Carries the worm of a tilting unit. Lengths count from the outer face of the motor-side end plate, positive toward the motor.
- Two 608 bearings (bore 8 mm, 7 mm wide): one from -7 to 0 mm, which locates the shaft, and one from -255 to -248 mm.
- A lock nut, M8 x 1 and 7 mm long, clamps the first bearing from outside.
- A coupling with a 6 mm bore starts at 13 mm; its set screw presses at 18 mm.
- The worm has a 12 mm reamed bore, its middle at -130 mm, and a 4 mm cross pin at -109 mm that must sit tight in the shaft.
- Peak load at the worm: 466 N along the shaft, acting 11 mm off its axis, 170 N away from the gear and 82 N sideways.
- Twenty a year.

The weakest place is the cross-pin hole. Bending there peaks near 12 N m, and a 12 mm shaft with a 4 mm hole has about 74 mm³ left: 160 MPa. That suits C45 without hardening.

The body is ground to 11.98 mm, so the worm slides on with 0.02 mm of play. It runs full from -248 to -7 mm, and its two ends are the shoulders for the bearings. Journals of 8 mm follow, then the M8 x 1 thread and a 6 mm stub up to 24 mm.

The pin hole is reamed 3.98 mm, so the pin is tight here and free in the worm. A flat, 0.5 mm deep, gives the coupling's set screw its seat. Chamfers of 0.4 mm at both ends help the second bearing and the coupling on. The 8 mm edge at 9 mm, where the first bearing and the lock nut start, has a chamfer of 0.7 mm. A sharp edge would catch both, and the thread is 0.61 mm deep, so a chamfer of 0.4 mm would end 0.21 mm above its root.

The model, in CadQuery:

```python
"""Tilt shaft."""

import cadquery as cq

LEAD_IN = 0.4
FLAT = 0.5  # depth of a shaft's flat under its set screw
B608_BORE, B608_WIDTH = 8, 7
STAGE_PLATE_THICK = 12
STUB_THREAD, STUB_CHAMFER, STUB_D, STUB_FLAT, STUB_END = 9, 0.7, 6, 14, 24  # drive end of the shaft; the chamfer reaches below the thread's root
WORM_LENGTH, WORM_HUB_LENGTH, WORM_SHAFT, WORM_PIN_SEAT = 30, 12, 11.98, 3.98
TILT_LENGTH = 236
WORM_PIN_Z = (WORM_LENGTH + WORM_HUB_LENGTH) / 2

span = TILT_LENGTH
tail = -STAGE_PLATE_THICK - span
start = tail - B608_WIDTH
journal, body, stub = B608_BORE / 2, WORM_SHAFT / 2, STUB_D / 2

# From the motor-side end plate's outer face: 608 journals, the lock nut's M8 x 1 thread and the coupling's stub.
shaft = (
    cq.Workplane("XZ")
    .polyline([
        (0, start),
        (journal - LEAD_IN, start),
        (journal, start + LEAD_IN),
        (journal, tail),
        (body, tail),
        (body, -B608_WIDTH),
        (journal, -B608_WIDTH),
        (journal, STUB_THREAD - STUB_CHAMFER),  # the first bearing and the lock nut start here
        (journal - STUB_CHAMFER, STUB_THREAD),
        (stub, STUB_THREAD),
        (stub, STUB_END - LEAD_IN),
        (stub - LEAD_IN, STUB_END),
        (0, STUB_END),
    ])
    .close()
    .revolve(360, (0, 0, 0), (0, 1, 0))
)

# Toward +Y.
shaft_flat = (
    cq.Workplane("XY")
    .box(STUB_D, STUB_D, STUB_END - STUB_FLAT, centered=(True, False, False))
    .translate((0, stub - FLAT, STUB_FLAT))
)
shaft = shaft.cut(shaft_flat)

# Reamed holes have a lead-in.
pin_side = cq.Workplane("YZ", origin=(body, 0, 0))
result = (
    shaft.copyWorkplane(pin_side)
    .pushPoints([(0, WORM_PIN_Z - STAGE_PLATE_THICK - span / 2)])
    .cskHole(WORM_PIN_SEAT, WORM_PIN_SEAT + 2 * LEAD_IN, 90)
)
```
